Design the equipment deck of a small guide robot; three a year, used outdoors on dry days. Positions are x forward and y left from the axle's middle. It rests on a front rail with M3 screws at (70, -70) and (70, 65), on two stays at (-10, ±90) and on a bracket at (70, -115). A lidar mount stands on (45, ±45) and (0, 0), and its central screw, with a 9.5 mm head, is reached from below at (45, 0). Computer, boards, inertial sensor and battery tray also use M3 screws, on positions that are multiples of 5 mm between x -45 and 90 and y -120 and 95, and will be moved during trials. An M12 switch sits at (-30, 60), and a cable grommet for a 16 mm hole in 2 mm sheet at (-42, -44). Kerb drops load the deck with about 200 N.

The units will move, so I don't drill for each one. The whole deck gets 3.2 mm holes at 5 mm pitch, which takes an M3 screw at every listed position and at almost any later one. A laser cuts them all in one run from 5052-H32 sheet, together with the outline.

The sheet is 1.9 mm thick, which suits the grommet's groove. The holes leave only 1.8 mm of metal between them, so the deck is limp by itself; it relies on the rail at x = 70 and the stays at x = -10, 80 mm apart. The lidar mount's front feet stand 25 mm from the rail. Its rear foot has no support near it: the stays are 180 mm apart in y, and it stands midway. It bears little weight, because the lidar sits over the front two. With the whole 200 N at x = 45, the stays take 200 × 25 / 80 = 63 N, which bends the sheet there with 63 × 55 = 3,440 N mm. A row of holes leaves 88 mm of the 235 mm width, so the mean stress across it is 3,440 × 6 / (88 × 1.9²) = 65 MPa, a third of the sheet's yield of about 190 MPa; the rest is room for the peaks at feet and holes.

The outline is 150 × 235 mm, from x -55 to 95 and y -135 to 100. Three larger openings interrupt the grid: 13 mm for the lidar's screw, 12.2 mm for the switch and 16 mm for the grommet. Grid holes that would break into them are left out.

The part in FreeCAD (millimetres):

```python
"""Deck."""

import math
import FreeCAD as App
import Part
from FreeCAD import Vector

THIN = 1.9
DECK_X0, DECK_X1, DECK_Y0, DECK_Y1 = -55, 95, -135, 100
CORNER_R = 2
GRID, GRID_HOLE = 5, 3.2
GROMMET_AT = (-42, -44)
GROMMET_HOLE = 16
LIDAR_X = 45
ACCESS_D = 13  # for the lidar's screw
SWITCH_AT, SWITCH_HOLE = (-30, 60), 12.2
Z = Vector(0, 0, 1)
DECK_OPENINGS = [((LIDAR_X, 0), ACCESS_D), (SWITCH_AT, SWITCH_HOLE), (GROMMET_AT, GROMMET_HOLE)]
DECK_GRID = [(x, y) for x in range(DECK_X0 + GRID, DECK_X1, GRID) for y in range(DECK_Y0 + GRID, DECK_Y1, GRID)
             if all(math.dist((x, y), at) > d / 2 + GRID_HOLE + 0.5 for at, d in DECK_OPENINGS)]


def rounded_rectangle(x0, x1, y0, y1, r):
    return Part.Wire([
        Part.makeLine(Vector(x0 + r, y0, 0), Vector(x1 - r, y0, 0)),
        Part.makeCircle(r, Vector(x1 - r, y0 + r, 0), Z, 270, 360),
        Part.makeLine(Vector(x1, y0 + r, 0), Vector(x1, y1 - r, 0)),
        Part.makeCircle(r, Vector(x1 - r, y1 - r, 0), Z, 0, 90),
        Part.makeLine(Vector(x1 - r, y1, 0), Vector(x0 + r, y1, 0)),
        Part.makeCircle(r, Vector(x0 + r, y1 - r, 0), Z, 90, 180),
        Part.makeLine(Vector(x0, y1 - r, 0), Vector(x0, y0 + r, 0)),
        Part.makeCircle(r, Vector(x0 + r, y0 + r, 0), Z, 180, 270),
    ])


outline = rounded_rectangle(DECK_X0, DECK_X1, DECK_Y0, DECK_Y1, CORNER_R)
holes = [Part.Wire([Part.makeCircle(d / 2, Vector(*at, 0))])
         for at, d in DECK_OPENINGS + [(at, GRID_HOLE) for at in DECK_GRID]]
deck = Part.makeFace([outline] + holes, "Part::FaceMakerBullseye").extrude(Z * THIN)

result = deck
Part.show(result)
```
